In a crawler's two-speed gearbox, two gears ride loose on a 12 mm steel shaft until a dog sleeve locks one of them, and this part lies between each gear and the shaft. The gear's 15 mm bore is 10 mm long and starts 0.1 mm from a shoulder of the shaft; a ball bearing's inner ring stands 13.1 mm from that shoulder, and a fixed plate comes within 1 mm of the gear's back. A locked gear presses on the shaft with up to 900 N but does not slip, while the idle one turns on it at about 43 rpm with no load, in grease; 600 are used a year.

Load and sliding never come together here, so a plain bush is enough and a needle bearing would be wasted. I turn it from phosphor bronze, which runs well on steel in grease, and grind it to 15.03 mm outside for a press fit in the gear. The bore is 12.1 mm, which leaves running play on the shaft.

Its length is the one real choice. A bush as long as the gear's bore would let the gear drift back against the fixed plate. I make it 12.9 mm long, so it stands 2.9 mm out of the gear's back and fills the room between shoulder and bearing but for 0.2 mm. It then sets the gear's end play as well, and no separate spacer is needed.

At 900 N the pressure is 900 / (12.1 × 12.9) = 5.8 MPa. Chamfers of 0.3 mm help it into the gear.

The part in build123d (millimetres):

```python
"""Gear bush."""

from build123d import *

PRESS = 0.03
GEAR_BUSH_L = 12.9


def outline(corners):
    """A polygon; a corner's third number is its radius."""
    face = Face(Wire.make_polygon([corner[:2] for corner in corners]))
    for u, v, *radius in corners:
        if radius:
            face = face.fillet_2d(radius[0], [face.vertices().sort_by_distance((u, v, 0))[0]])
    return face if face.normal_at().Z > 0 else -face


def spun(corners, mode=Mode.ADD):
    """Revolves an outline of (radius, z) about Z."""
    revolve(outline(corners).moved(Plane.XZ.location).faces(), Axis.Z, mode=mode)


def turned(start, steps, bore=0, edge=0.4):
    """A stepped round body along Z from start; each step is (diameter, where it ends). Its ends have lead-in chamfers."""
    corners, z = [], start
    for d, end in steps:
        corners += [(d / 2, z), (d / 2, end)]
        z = end
    inside = [(bore / 2, z), (bore / 2, start)]
    if edge:
        first, last = steps[0][0] / 2, steps[-1][0] / 2
        corners = [(first - edge, start), (first, start + edge), *corners[1:-1], (last, z - edge), (last - edge, z)]
        if bore:
            inside = [(bore / 2 + edge, z), (bore / 2, z - edge), (bore / 2, start + edge), (bore / 2 + edge, start)]
    spun(corners + inside)


with BuildPart() as bush:
    turned(0, [(15 + PRESS, GEAR_BUSH_L)], bore=12.1, edge=0.3)

result = bush.part
```
